Finished parts are laid in a tray that swings beside the operator on a horizontal arm.

Datum: the arm's pivot axis, x along the arm, z 0 at the underside of arm and rails.
- The arm is 40 mm wide, centred on y 0, and ends at x 350.
- Two 30 mm wide slotted rails cross it at x 65 and 335. They reach from y -80 to 330, and M5 nuts sit in their undersides at y -55 and 290.
- The tray hangs below and may not stand out past the rails' outer sides or ends.
- Parts: up to 90 x 250 mm, 120 mm high, put in from above. Load 50 N.
- No sharp edge where hands reach in; wiped daily.
- Quantity: 12 a year.

Parts and hands rub on the tray, so bare stainless 304 suits better than paint. It is cut from 1.5 mm sheet and bent, with no welds; the corners stay open by about 4 mm, which is no matter for parts this size.

It measures 300 x 410 mm, flush with the rails, and is 140 mm deep, so a 120 mm part sits inside. The arm crosses above. Between arm and far wall about 308 mm stay free, and between the rails 240 mm, which takes two of the largest parts side by side if they stay within 50 N.

The long walls end in lips turned 25 mm inward, under the rails. They take the four M5 screws through 6.5 mm holes. Their cut edges face the opening, only 5 mm back under the rails, where a hand coming up can catch them, so they must be deburred. The short walls stop 6 mm lower, clear of the rails; their top edges are not folded and must be deburred too. So must the cut edges at the open corners, which a hand meets when it wipes the tray.

Tray and load weigh 40 + 50 N, about 22 N at each screw. The outer wall also has two 10 mm holes, to be deburred as well.

CAD program (build123d, mm):

```python
"""Tray."""

import math
from build123d import *

X, Y, Z = Vector(1, 0, 0), Vector(0, 1, 0), Vector(0, 0, 1)
BOTH = (-1, 1)
CUT = Mode.SUBTRACT
ON_BASE = (Align.CENTER, Align.CENTER, Align.MIN)


def spot(x, y, z, way=Z, along=None):
    """A place whose own z looks that way, out of the work; its own x runs along a slot, or level."""
    if along is None:
        along = X if abs(way.Z) > 0.9 else Z.cross(way)
    return Plane((x, y, z), x_dir=along, z_dir=way).location


def level(points, z=0, way=Z, along=None):
    return [spot(x, y, z, way, along) for x, y in points]


LOOSE = 6.5  # for M5 across bends and in long panels
THIN = 1.5
HALF = 15
TRAY_RAILS = (65, 335)
TRAY_SPAN = (-80, 330)
TRAY_H = 140
TRAY_SCREWS = (-55, 290)


def field(x0, x1, y0, y1, r=0, mode=Mode.ADD):
    with Locations(((x0 + x1) / 2, (y0 + y1) / 2)):
        if r:
            RectangleRounded(abs(x1 - x0), abs(y1 - y0), r, mode=mode)
        else:
            Rectangle(abs(x1 - x0), abs(y1 - y0), mode=mode)


def boss(d, z0, z1, at=(Location(),), mode=Mode.ADD):
    with Locations(*(place * Pos(0, 0, z0) for place in at)):
        Cylinder(d / 2, z1 - z0, align=ON_BASE, mode=mode)


def drill(seats, d, depth):
    boss(d, -depth, 0, seats, CUT)


def fold(face, middle, out, width, t, angle=90, length=0):
    """Bends the sheet on a plane at one edge, with an inside radius of one thickness, and gives the flange's plane (y outward)."""
    way = (face.x_dir * out[0] + face.y_dir * out[1]).normalized()
    edge = Plane(face.from_local_coords(middle), x_dir=way.cross(face.z_dir), z_dir=face.z_dir)
    centre = Pos(0, 0, 2 * t if angle > 0 else -t)
    with BuildSketch(Plane(edge.origin + edge.z_dir * t / 2, x_dir=edge.x_dir, z_dir=way)) as section:
        Rectangle(width, t)
    revolve(section.sketch, Axis((edge.location * centre).position, edge.x_dir * math.copysign(1, angle)), abs(angle))
    flange = Plane(edge.location * centre * Rot(angle, 0, 0) * centre.inverse())
    if length:
        with BuildSketch(flange) as flat:
            field(-width / 2, width / 2, 0, length)
        extrude(flat.sketch, t)
    return flange


TRAY_SEATS = level([(x, y) for x in TRAY_RAILS for y in TRAY_SCREWS], 0, -Z, Y)

bend, floor = 2 * THIN, Plane.XY.offset(-TRAY_H)
x0, x1, y0, y1 = TRAY_RAILS[0] - HALF + bend, TRAY_RAILS[1] + HALF - bend, TRAY_SPAN[0] + bend, TRAY_SPAN[1] - bend
with BuildPart() as tray:
    with BuildSketch(floor):
        field(x0, x1, y0 + THIN, y1 - THIN)
        field(x0 + THIN, x1 - THIN, y0, y1)
    extrude(amount=THIN)
    for s, x, y in zip(BOTH, (x0, x1), (y0, y1)):
        fold(floor, ((x0 + x1) / 2, y), (0, s), x1 - x0 - bend, THIN, 90, TRAY_H - 3 * bend)
        side = fold(floor, (x, (y0 + y1) / 2), (s, 0), y1 - y0 - bend, THIN, 90, TRAY_H - 2 * bend)
        fold(side, (0, TRAY_H - 2 * bend), (0, 1), y1 - y0 - bend, THIN, 90, 22)
    boss(LOOSE, 0, THIN, TRAY_SEATS, CUT)
    drill([spot(x1 + bend, y, -18, X) for y in (-55, 260)], 10, THIN)

result = tray.part
```
